When a round tank is hung in its bench, a pin must turn it so that its side port faces the conduit. This part takes the pin. It joins the tank's outer skin, of 158 mm radius, directly under a flange of 172 mm radius, and must not show beyond that flange. The pin stands upright at 164.5 mm from the tank's axis and needs a 5 mm hole. The bench leaves a pocket 25 mm wide and 8 mm deep below the flange. The part carries no weight, only the push of a hand turning the tank, and may be splashed with acid. Sixty a year.

The pin's hole lies 6.5 mm out from the skin, so a small flat tab is enough. I cut it by laser from 6 mm plate of 304, which welds to the can and fits the 8 mm pocket.

It is 18 mm wide and reaches 13.5 mm, half a millimetre short of the flange's rim. The end is a half round, which leaves at least 4.5 mm of metal round the outside of the hole. On the inside, 4 mm remain to the skin.

The back edge is hollowed to 158 mm radius. It lies against the can along its whole width, so the weld has no gap to bridge. The hole is drilled after cutting, for a cleaner fit on the pin, and tumbling takes off the sharp edges.

CAD program (CadQuery, mm):

```python
"""Lug. Its origin is on the jacket's skin; its hole takes the bench's locating pin"""

import cadquery as cq

JACKET_D = 316
JACKET_R = JACKET_D / 2
FLANGE_D = 344
EDGE = 0.5
MOUNT_CIRCLE = 329
LUG_W, LUG_T, LUG_HOLE = 18, 6, 5
LUG_REACH, LUG_HOLE_Y = (FLANGE_D - JACKET_D) / 2 - EDGE, JACKET_R - MOUNT_CIRCLE / 2

jacket = cq.Workplane("XY").moveTo(0, JACKET_R).circle(JACKET_R).extrude(LUG_T)

result = (
    cq.Workplane("XY")
    .slot2D(2 * LUG_REACH, LUG_W, 90)
    .moveTo(0, LUG_HOLE_Y)
    .circle(LUG_HOLE / 2)
    .extrude(LUG_T)
    .cut(jacket)
)
```
